We need the plate that carries four finger drives in a prosthetic hand; 150 a year. Datum: wrist centre, X to the fingers, Y out of the back, Z to the thumb.

- Knuckle pivots: (89, 4, 25), (89, 5, 7.5), (88, 5, −10), (86, 4, −27.5); fanned 0, 2, 4, 6°, rolled 4.5, 1.5, −1.5, −4.5°. Drives are 11 wide at the foot, reach 51 behind the pivot (54.8 with their gears), and stand 15.5 below it. M2.5 × 6 countersunk screws from below, 16, 29 and 42 behind.
- Rear chassis: foot top at Y −14.5, to X 30.5. M3 at (X, Z) (20.5, −12.5), (20.5, −3), (27.3, −8); 2 mm dowels at (23, −18), (26, −0.2). Its gearbox fills X to 27.7 from Z 3 up; behind X 18.8 a web joins it to the foot, with a 2.5 mm fillet in the corner. The thumb's motor, 10 mm round, lies across above the foot at X 21.5, Y −5.2, from Z 3 to −31.
- Thumb shaft, 5 mm, along X at Y −16, Z 17: flanged bush, 6.5 mm seat, ahead of X 37.
- Cover screws, 2.2 mm: (73.5, 16.1), (72.5, −17), (60, 16.1), (60, −15.7).

Loads: 226 N forward; 32 N upward at X 157; 40 N at the thumb's tip, which puts about 170 N on its bush. Sweat.

Four seats at four different angles, three of them compound, and a shaft bore have to agree with one another, so this is milled from 7075-T6. Bare, that alloy pits in sweat, soonest round the stainless screws, so the plate is anodised 0.01 mm thick and sealed, with the bush's seat masked. Half of the film grows outward: the dowel holes close from 2.03 to 2.02 mm, and still pass their pins.

The base is a 5 mm plate, Y −14.5 to −9.5. Each drive drops into its own 11.2 mm wide seat, cut on an angle plate, which locates it sideways before its screws go in. The outer seats leave about 3 mm of plate. The middle two stand 1 mm higher, so a 1 mm pocket underneath brings them to the same thickness, and one screw length serves all twelve places.

Toward the wrist the plate thins to a 3.8 mm tongue that laps over the rear foot, 0.5 mm under the thumb's motor. Countersinks take the three M3 screws, and the dowel holes fix the position. The outline steps back to Z 2.7 beside the gearbox, 0.3 mm clear. Its slanted corner, from (16, −1.5) to (19.7, 2.7), runs over the web's fillet, which stands 0.29 mm high there and would keep a square edge off the foot, so that corner's lower edge has a 1 mm chamfer. A lug 3.8 mm thick hangs from the plate at X 37, with the bush's seat and a spot face for its flange.

CAD program (CadQuery, mm):

```python
"""Front chassis: anodised 0.01 thick and sealed, with the thumb bush's seat masked."""

import cadquery as cq

PRESS = 0.02  # interference on a diameter
PLAY = 0.03  # running clearance on a diameter
FINGERS = {
    "index": ((89, 4, 25), 0, 4.5, 28),
    "middle": ((89, 5, 7.5), 2, 1.5, 26),
    "ring": ((88, 5, -10), 4, -1.5, 34),
    "little": ((86, 4, -27.5), 6, -4.5, 41),
}
PIN_D = 2
KNUCKLE_W = 11
THUMB_BUSH = (5, 6.5, 3.1, PRESS, 7.6, 0.5)
THUMB_FACE = (8, 0.4)
SEAT_Y = -15.5
HOUSING_REAR = -51
FOOT_SCREWS, FOOT_SCREW_DROP, SEAT_HOLE, SEAT_SINK = (-16, -29, -42), 2.9, 2.8, 5.6
SWING_Y = -16
SWING_Z = 17
HUB_END = 36.8
EAR_T = 3.8
EAR_R = 5
PLATE_UNDER = -14.5
PLATE_TOP = -9.5
TONGUE_TOP = -10.7
PLATE_OUTLINE = [(16, -21), (16, -1.5), (19.7, 2.7), (28.8, 2.7), (37, 9), (37, 30.5), (77.5, 30.5), (77.5, 0), (76, -17), (74, -31.8), (32, -27.5)]
PLATE_POCKET = ((41.5, -14), (82, 12.5), 1)  # corners and depth, on the palm side
LAP_CHAMFER = 1  # under the tongue's slanted corner, clears the fillet of the rear chassis's web
LAP_SINK = 6.72
LAP_SCREWS, LAP_DOWELS = [(20.5, -12.5), (20.5, -3), (27.3, -8)], [(23, -18), (26, -0.2)]
BAND_SCREWS = [(73.5, 16.1), (72.5, -17)]
BACK_SCREWS = [(60, 16.1), (60, -15.7)]
PALMWARD = cq.Workplane("XZ")  # its x, y are X, Z of the arm

KNUCKLES = [
    cq.Location(at) * cq.Location((0, 0, 0), (0, 1, 0), fan) * cq.Location((0, 0, 0), (1, 0, 0), roll)
    for at, fan, roll, _ in FINGERS.values()
]

LUG_FROM = HUB_END + 0.2
SEAT_W = KNUCKLE_W + 0.2


def finger_seat():
    """The room for a finger's foot, with its countersunk screws, in the frame of the knuckle."""
    length = 4 - HOUSING_REAR
    seat = (
        cq.Workplane("XZ", origin=(-length / 2, SEAT_Y, 0))
        .rect(length, SEAT_W)
        .extrude(SEAT_Y)
        .edges("|Y")
        .fillet(3.5)
    )
    head, above = SEAT_Y - FOOT_SCREW_DROP, 1.8
    sink_r, hole_r = SEAT_SINK / 2 + above, SEAT_HOLE / 2
    screw = (
        cq.Workplane("XY")
        .polyline([
            (0, head - above),
            (sink_r, head - above),
            (hole_r, head - above + sink_r - hole_r),
            (hole_r, head + 5),
            (0, head + 5),
        ])
        .close()
        .revolve(360, (0, 0, 0), (0, 1, 0))
    )
    for x in FOOT_SCREWS:
        seat = seat.union(screw.translate((x, 0, 0)))
    return seat


def lap_wedge():
    """What the chamfer takes off, seen along the slanted corner from its middle; x runs up, y out of the plate."""
    (x0, z0), (x1, z1) = PLATE_OUTLINE[1:3]
    across = cq.Plane(
        origin=((x0 + x1) / 2, PLATE_UNDER, (z0 + z1) / 2),
        xDir=(0, 1, 0),
        normal=(x1 - x0, 0, z1 - z0),
    )
    return (
        cq.Workplane(across)
        .polyline([(-1, -LAP_CHAMFER - 1), (LAP_CHAMFER + 1, 1), (-1, 1)])
        .close()
        .extrude(5, both=True)  # runs out past both ends of the corner
    )


# plate, with its lowered tongue
plate = cq.Sketch().polygon([*PLATE_OUTLINE, PLATE_OUTLINE[0]]).vertices().fillet(3.5)
chassis = PALMWARD.workplane(offset=-PLATE_TOP).placeSketch(plate).extrude(PLATE_TOP - PLATE_UNDER)
chassis = chassis.cut(
    cq.Workplane("XY", origin=(0, TONGUE_TOP, -40)).box(LUG_FROM + EAR_T, -TONGUE_TOP, 80, centered=False)
)
chassis = chassis.cut(lap_wedge())

# ear for the thumb
chassis = chassis.union(
    cq.Workplane("XY", origin=(LUG_FROM, SWING_Y - EAR_R, SWING_Z - EAR_R)).box(
        EAR_T, TONGUE_TOP - SWING_Y + EAR_R, 2 * EAR_R, centered=False
    )
)

# pocket on the palm side
(x0, z0), (x1, z1), depth = PLATE_POCKET
chassis = chassis.cut(
    cq.Workplane("XZ", origin=((x0 + x1) / 2, PLATE_UNDER, (z0 + z1) / 2))
    .rect(x1 - x0, z1 - z0)
    .extrude(-depth)
    .edges("|Y")
    .fillet(3.5)
)

# finger seats
seat = finger_seat().val()
for knuckle in KNUCKLES:
    chassis = chassis.cut(cq.Workplane(obj=seat.moved(knuckle)))

# thumb bush
swing = cq.Workplane("YZ", origin=(LUG_FROM, SWING_Y, SWING_Z))
chassis = chassis.cut(swing.circle(THUMB_BUSH[1] / 2).extrude(EAR_T + 0.5))
chassis = chassis.cut(swing.circle(THUMB_FACE[0] / 2).extrude(THUMB_FACE[1]))

# screws and dowels through the plate
chassis = (
    chassis.copyWorkplane(cq.Workplane("ZX", origin=(0, TONGUE_TOP, 0)))
    .pushPoints([(z, x) for x, z in LAP_SCREWS])
    .cskHole(3.4, LAP_SINK, 90)
)
chassis = chassis.cut(cq.Workplane("XZ").pushPoints(LAP_DOWELS).circle((PIN_D + PLAY) / 2).extrude(20))
chassis = chassis.cut(cq.Workplane("XZ").pushPoints(BAND_SCREWS + BACK_SCREWS).circle(2.5 / 2).extrude(20))

result = chassis
```
